- Inboard half of a driven wheel's leg; it carries a wheel bearing and the gearbox.
- Datum: wheel centre; x forward, z up, y inboard.
- The tyre reaches y = 61. The bearing housing seats at y = 75: 48 mm pilot, three M6 on an 80 mm circle.
- Gearbox axis: 431 mm from the axle, leaning 15 degrees back. 60 mm pilot, four M8 on a 70 mm square turned with the lean. It must move 3 mm toward the axle and 14 mm away. Below it a lug is welded to the web's wheel side; an M8 screw in the lug pushes the gearbox away and backs it against the chain's pull.
- The leg hangs on a 70 mm square tube along y, centred at x = 24, z = 452, with M6 threads in its front at y = 90 and 139, 22 mm above and below its middle. Right under the tube, a 6 mm seat is welded to this part's web and front flange; two M8 screws at x = 3 and 35, y = 93 go up through it into the tube.
- The axle ends at y = 147; a cover closes the leg beyond. From z = 520 up it slopes in over the flanges, 28 degrees from level.
- A motor guard is screwed to the web with two M5 at x = -179, z = 400 and 510.
- Peak chain pull 4.1 kN, at y = 101.
- Mud, rain. 10 a year.

The chain tries to pull gearbox and axle together with 4.1 kN. If one sheet carries both, most of that pull stays inside it. But it acts about 25 mm off the sheet, which makes 103 N m of bending, so a flat plate won't do. I fold 3 mm S235 into a tray with flanges at front, back and foot. They stiffen the web and also enclose the chain.

The web stands at y = 75, 14 mm clear of the tyre. The front flange reaches y = 152 and the others 150, past the axle's end at 147, so the cover can lie flat. The top stays open.

The gearbox pilot and its four screws get slots along the lean, with 17 mm of travel, so that the chain can be closed and later tightened. The window for the square tube has 1.5 mm of play above and behind; the front flange is screwed to the tube and sets the position. The leg's moment needs the welded seat with its M8 screws as well: at the window the flange is cut free of the web, and would bend if it held the leg alone. Clinch nuts in the flanges take the cover's M5 screws. At ten a year, laser and brake need no tooling.

The part in FreeCAD (millimetres):

```python
"""Inner shell near. The wheel's centre lies at x = -20, z = 240; y is measured inboard from the wheel's plane. The shell is built on the -y side and mirrored at the end."""

import math
import FreeCAD as App
import Part
from FreeCAD import Vector


def sin(degrees):
    return math.sin(math.radians(degrees))


def cos(degrees):
    return math.cos(math.radians(degrees))


def tan(degrees):
    return math.tan(math.radians(degrees))


X, Y, Z = Vector(1, 0, 0), Vector(0, 1, 0), Vector(0, 0, 1)
SIDES = (-1, 1)
CLEAR = {3: 3.4, 4: 4.5, 5: 5.5, 6: 6.6, 8: 9, 10: 10.5, 12: 13}  # ISO 273 clearance holes
CLINCH_HOLE = {4: 5.4, 5: 6.4, 6: 8.7}
EDGE_BREAK = 0.3  # on pieces too large to tumble, tube mouths and free edges are brushed to this chamfer before the coat
EDGE_SEAM = (20, 90)  # the lengths of the edges that run into a folded corner, where the chamfer stops at the bend
SHEET, PLATE = 2, 3  # covers; shells, channels and gussets
TUBE_W, TUBE_H, TUBE_WALL = 80, 100, 3
FRAME_Z = 680  # middle of the lower tubes
DECK_Z = FRAME_Z + TUBE_H / 2
FRONT_X = 2
STUB = 70
STUB_ROW = 22
STUB_Z = DECK_Z - TUBE_WALL - STUB / 2
AXLE_X = -20
WHEEL_R = 240
LEG_GAP = 75
LEG_HALF = 154
LEG_FRONT, LEG_BACK, LEG_TOP, LEG_KNEE, LEG_EAVE, LEG_SLOPE = FRONT_X + TUBE_W / 2, -230, 788, 610, 760, 28
INNER_TOE = (-90, 165)
LEG_SCREWS = [(y, STUB_Z + s * STUB_ROW) for y in (90, 139) for s in SIDES]
STUB_PLAY = 1.5  # a shell's window, above and behind the stub: 0.5 is left on a coated tube at its upper limit
LEG_VENTS = [(92, 772), (113, 747), (114, 645), (92, 624)]
COVER_SCREW_Y = 138
GUARD_X = -214
GUARD_SCREWS = (640, 750)
HOUSING_PILOT = 48
HOUSING_PCD = 80
HOUSING_SCREWS = [(HOUSING_PCD / 2 * cos(a), HOUSING_PCD / 2 * sin(a)) for a in (90, 210, 330)]
CHAIN_PITCH, CHAIN_LINKS, SMALL_TEETH, BIG_TEETH, CHAIN_LEAN = 12.7, 86, 12, 24, 15
GEARBOX_PILOT = 60
GEARBOX_BOLT = 35
CHAIN_SLACK, CHAIN_TAKE_UP = 3, 14  # the gearbox slides down to close the chain, and up for 2.5 % of stretch


def pitch_radius(teeth):
    return CHAIN_PITCH / 2 / sin(180 / teeth)


def chain_centres():
    """The distance between the sprockets at which the chain closes."""
    centres = CHAIN_LINKS * CHAIN_PITCH / 2
    for _ in range(20):
        a = math.asin((pitch_radius(BIG_TEETH) - pitch_radius(SMALL_TEETH)) / centres)
        centres = (CHAIN_LINKS - BIG_TEETH * (0.5 + a / math.pi) - SMALL_TEETH * (0.5 - a / math.pi)) * CHAIN_PITCH / 2 / math.cos(a)
    return centres


CHAIN_C = chain_centres()
CHAIN_WAY = Vector(-sin(CHAIN_LEAN), 0, cos(CHAIN_LEAN))
AXLE = Vector(AXLE_X, 0, WHEEL_R)
MOTOR = AXLE + CHAIN_WAY * CHAIN_C


def drill(points, way, d, depth):
    """Holes of diameter d that enter at the points and run along way."""
    return [Part.makeCylinder(d / 2, depth, Vector(p), way) for p in points]


def prism(points, way):
    """The polygon through the points, extruded along way."""
    return Part.Face(Part.makePolygon([*points, points[0]])).extrude(way)


def flange(a, b, up, t, height):
    """A bend and its wall along the edge a-b of a sheet, with its metal left of the edge; height is measured from the sheet's outside."""
    out = (b - a).normalize().cross(up)

    def at(u, v):
        return a + out * u + up * v

    c = cos(45)
    profile = Part.Wire([
        Part.Arc(at(0, 0), at(2 * t * c, 2 * t * (1 - c)), at(2 * t, 2 * t)).toShape(),
        Part.LineSegment(at(2 * t, 2 * t), at(2 * t, height)).toShape(),
        Part.LineSegment(at(2 * t, height), at(t, height)).toShape(),
        Part.LineSegment(at(t, height), at(t, 2 * t)).toShape(),
        Part.Arc(at(t, 2 * t), at(t * c, t * (2 - c)), at(0, t)).toShape(),
        Part.LineSegment(at(0, t), at(0, 0)).toShape(),
    ])
    return Part.Face(profile).extrude(b - a)


def pan(points, up, t, walls):
    """A sheet with walls folded up. points: its outside, anticlockwise seen against up; walls: {edge: outside height}."""
    ways = [(b - a).normalize() for a, b in zip(points, points[1:] + points[:1])]
    setback = {k: 2 * t for k in walls}
    flat, relief = [], []
    for k, p in enumerate(points):
        turn, before = ways[k - 1].cross(ways[k]).dot(up), (k - 1) % len(points)
        flat.append(p + (ways[k] * setback.get(before, 0) - ways[k - 1] * setback.get(k, 0)) * (1 / turn))
        relief.append(t if k in walls and before in walls and turn < 0.5 else 0)  # between walls at a blunt corner
    legs = []
    for k, height in walls.items():
        after = (k + 1) % len(flat)
        legs.append(flange(flat[k] + ways[k] * relief[k], flat[after] - ways[k] * relief[after], up, t, height))
    return prism(flat, up * t).fuse(legs).removeSplitter()


def square_edges(piece, least):
    """Its straight, square edges of at least that length, each with the normals of its two faces."""
    found = []
    for line in piece.Edges:
        if line.Length < least or not isinstance(line.Curve, Part.Line):
            continue
        faces = [f for f in piece.Faces if any(e.isSame(line) for e in f.Edges)]
        a, b = [f.normalAt(*f.Surface.parameter(line.CenterOfMass)) for f in (faces[0], faces[-1])]
        if abs(a.dot(b)) < 0.01:
            found.append((line, a, b))
    return found


def break_edges(sheet, edge):
    """Chamfers both sides of a folded sheet's cut edges."""
    sheet = sheet.makeChamfer(edge, [line for line, a, b in square_edges(sheet, EDGE_SEAM[1])])
    corner = [(-1.5 * edge, edge / 2), (edge / 2, -1.5 * edge), (edge / 2, edge / 2)]
    cuts = []
    for line, a, b in square_edges(sheet, EDGE_SEAM[0]):
        start, end = [v.Point for v in line.Vertexes]
        cuts.append(prism([start + a * u + b * v for u, v in corner], end - start))
    return sheet.cut(cuts).removeSplitter()


def slots(centres, way, travel, width, depth):
    """Slots along way that enter the web from its outside."""
    r, side = width / 2, way.cross(Y)
    cuts = []
    for p in centres:
        a, b = p - way * (travel / 2), p + way * (travel / 2)
        wire = Part.Wire([
            Part.LineSegment(a + side * r, b + side * r).toShape(),
            Part.Arc(b + side * r, b + way * r, b - side * r).toShape(),
            Part.LineSegment(b - side * r, a - side * r).toShape(),
            Part.Arc(a - side * r, a - way * r, a + side * r).toShape(),
        ])
        cuts.append(Part.Face(wire).extrude(Y * -depth))
    return cuts


def cover_screws(toe):
    """Point on the shell's outside and the way out, for each screw of a cover."""
    knee, foot = Vector(LEG_BACK, -COVER_SCREW_Y, LEG_KNEE), Vector(toe[0], -COVER_SCREW_Y, toe[1])
    out = (foot - knee).normalize().cross(Y * -1)
    return [(knee + Z * 30, X * -1), (knee + Z * 115, X * -1), (knee + (foot - knee) * 0.3, out), (knee + (foot - knee) * 0.8, out), (foot + X * (LEG_FRONT - toe[0] - 25), Z * -1)]


def leg_shell(toe):
    top, depth = LEG_TOP - SHEET, LEG_HALF - SHEET - LEG_GAP
    corners = [(LEG_FRONT, toe[1]), (LEG_FRONT, top), (LEG_BACK, top), (LEG_BACK, LEG_KNEE), toe]
    shell = pan([Vector(x, -LEG_GAP, z) for x, z in corners], Y * -1, PLATE, {0: depth, **dict.fromkeys((2, 3, 4), depth - SHEET)})
    eave = LEG_EAVE - (SHEET + 0.5) / cos(LEG_SLOPE)
    slope = [(-LEG_HALF, eave), (-LEG_HALF + (LEG_TOP - eave) / tan(LEG_SLOPE), LEG_TOP), (-LEG_HALF, LEG_TOP)]
    shell = shell.cut(prism([Vector(LEG_BACK - 1, y, z) for y, z in slope], X * (LEG_FRONT - LEG_BACK + 2)))  # under the cover's slope
    shell = shell.cut(Part.makeBox(PLATE + STUB + STUB_PLAY + 1, 2 * PLATE, STUB + STUB_PLAY, Vector(LEG_FRONT - PLATE - STUB - STUB_PLAY, -LEG_GAP - 2 * PLATE, STUB_Z - STUB / 2)))  # the stub passes here
    holes = drill([(LEG_FRONT, -y, z) for y, z in LEG_SCREWS], X * -1, CLEAR[6], PLATE)
    holes += drill([(LEG_FRONT, -y, z) for y, z in LEG_VENTS], X * -1, 4.5, PLATE)
    holes += drill([AXLE - Y * LEG_GAP], Y * -1, HOUSING_PILOT + 0.2, PLATE)
    holes += drill([AXLE + Vector(x, -LEG_GAP, z) for x, z in HOUSING_SCREWS], Y * -1, CLEAR[6], PLATE)
    holes += drill([(GUARD_X + 15, -LEG_GAP, z) for z in GUARD_SCREWS], Y * -1, CLEAR[5], PLATE)
    for point, out in cover_screws(toe):
        holes += drill([point], out * -1, CLINCH_HOLE[5], PLATE)
    return shell.cut(holes)


GEARBOX_SCREWS = [MOTOR + (CHAIN_WAY * a + CHAIN_WAY.cross(Y) * b) * GEARBOX_BOLT for a in SIDES for b in SIDES]


def take_up_slots(points, width):
    """In a shell's web, for what slides with the gearbox."""
    centres = [p + CHAIN_WAY * ((CHAIN_TAKE_UP - CHAIN_SLACK) / 2) - Y * LEG_GAP for p in points]
    return slots(centres, CHAIN_WAY, CHAIN_SLACK + CHAIN_TAKE_UP, width, PLATE)


def make_inner_shell_far(edge=EDGE_BREAK):
    shell = leg_shell(INNER_TOE)
    shell = shell.cut(take_up_slots([MOTOR], GEARBOX_PILOT + 0.4))  # the gearbox slides to tension the chain
    shell = shell.cut(take_up_slots(GEARBOX_SCREWS, CLEAR[8])).removeSplitter()
    return break_edges(shell, edge)


def make_inner_shell_near(edge=EDGE_BREAK):
    return make_inner_shell_far(edge).mirror(Vector(0, 0, 0), Y)


result = make_inner_shell_near()
Part.show(result)
```
